A rubber-tracked mower needs end wheels that guide and tension its tracks, 1,200 a year.

Datum: the wheel's middle plane and axis.

- The track runs on a diameter of 168 mm. Its two rows of guide lugs stand 26 mm high, and are 29 mm apart at their feet, one row each side of the wheel.
- The wheel turns on two sealed 6005 bearings (25 x 47 x 12), with a 16 mm spacer centred between them.
- Spacers of 31 mm diameter lead from the bearings to a fork, whose faces are 45 mm to each side.
- Radial load is up to 3.4 kN at about 90 rpm. On cross slopes the lugs also push sideways.
- It runs in mud, sand and wet grass, without maintenance.
- The bearings must be replaceable.

At 1,200 a year a sand casting pays for its pattern, and cast iron makes a solid running surface for the rubber. Only the tread and the bore are machined to fit.

The rim is 24 mm wide, so it has 2.5 mm to each row of lugs. It is 10 mm thick, on an 8 mm web with four holes that save weight. Hub, rim and holes have 2 degrees of draft from the middle plane, where the mould parts.

The hub is 52 mm long. Its seat is bored to 46.99 mm for a press fit. A shoulder with a 42 mm opening stops the bearings at one end, and a circlip groove holds them at the other, so they can be pressed out again. Both openings clear the 31 mm spacers.

A 58 mm land, 10 mm long, is turned on the hub for the chuck. Tread and seat are then cut in one chucking, so they run true to each other.

The model, in FreeCAD:

```python
"""Idler."""

import math
import FreeCAD as App
import Part
from FreeCAD import Vector

IDLER_R = 84
WHEEL_W = 24
IDLER_HOLES = 4
DRAFT = 2
BEARING, BEARING_SEAT = (25, 47, 12), 46.99  # 6005-2RS in an M7 seat
BEARING_GAP, WHEEL_HUB_D, WHEEL_HUB_L, WHEEL_THROAT = 16, 64, 52, 42
BEARING_SPAN = 2 * BEARING[2] + BEARING_GAP
CLIP_GROOVE = (49.5, 1.85)  # DIN 472, 47 x 1.75
GRIP_D = 58
GRIP_L = 10


def outline(*corners):
    """A polygon through (x, z), or through (x, z, radius) where the corner is rounded."""
    points = [Vector(c[0], 0, c[1]) for c in corners]
    bends = []
    for i, corner in enumerate(corners):
        p = points[i]
        if len(corner) == 2:
            bends.append((p,))
            continue
        radius = corner[2]
        back = (points[i - 1] - p).normalize()
        ahead = (points[(i + 1) % len(points)] - p).normalize()
        half_angle = back.getAngle(ahead) / 2
        setback = radius / math.tan(half_angle)
        middle = p + (back + ahead).normalize() * (radius / math.sin(half_angle) - radius)
        bends.append((p + back * setback, middle, p + ahead * setback))
    edges = []
    for i, bend in enumerate(bends):
        edges.append(Part.makeLine(bends[i - 1][-1], bend[0]))
        if len(bend) == 3:
            edges.append(Part.Arc(*bend).toShape())
    return Part.Face(Part.Wire(edges))


def turned(*corners):
    """A round piece about z from its half section (radius, z)."""
    return outline(*corners).revolve(Vector(0, 0, 0), Vector(0, 0, 1), 360)


def ring(bore, outside, length):
    return Part.makeCylinder(outside / 2, length).cut(Part.makeCylinder(bore / 2, length))


def wheel_blank(radius, holes):
    """A wheel as cast, without its bore: hub, web and rim, with draft from the middle plane."""
    hub, half, rim, web, lean = WHEEL_HUB_D / 2, WHEEL_W / 2, radius - 10, 4, math.tan(math.radians(DRAFT))
    upper = [(hub - lean * WHEEL_HUB_L / 2, WHEEL_HUB_L / 2), (hub, web, 4), (rim, web, 4), (rim + lean * half, half, 2), (radius, half)]
    wheel = turned((0, WHEEL_HUB_L / 2), *upper, *[(c[0], -c[1], *c[2:]) for c in reversed(upper)], (0, -WHEEL_HUB_L / 2))
    hole = turned((0, -half), (13 + lean * half, -half), (13, 0), (13 + lean * half, half), (0, half))
    hole.translate(Vector((hub + rim) / 2, 0, 0))
    for i in range(holes):
        wheel = wheel.cut(hole.rotated(Vector(0, 0, 0), Vector(0, 0, 1), i * 360 / holes))
    return wheel


def wheel_bore():
    """Half section of the bore, from the circlip's end: lead-in, groove, seat for two 6005 bearings, shoulder."""
    seat, groove, end, span = BEARING_SEAT / 2, CLIP_GROOVE[0] / 2, WHEEL_HUB_L / 2, BEARING_SPAN / 2
    return [(seat + 1, end), (seat, end - 1), (seat, span + CLIP_GROOVE[1]), (groove, span + CLIP_GROOVE[1]), (groove, span), (seat, span), (seat, -span), (WHEEL_THROAT / 2, -span), (WHEEL_THROAT / 2, -end)]


radius = IDLER_R
holes = IDLER_HOLES

end = WHEEL_HUB_L / 2
wheel = wheel_blank(radius, holes)
wheel = wheel.cut(turned((0, end), *wheel_bore(), (0, -end)))
wheel = wheel.cut(ring(GRIP_D, WHEEL_HUB_D + 4, GRIP_L).translated(Vector(0, 0, -end)))
wheel = wheel.removeSplitter()
rim_edges = [e for e in wheel.Edges if isinstance(e.Curve, Part.Circle) and abs(e.Curve.Radius - radius) < 0.01]
wheel = wheel.makeChamfer(1.5, rim_edges)

result = wheel
Part.show(result)
```
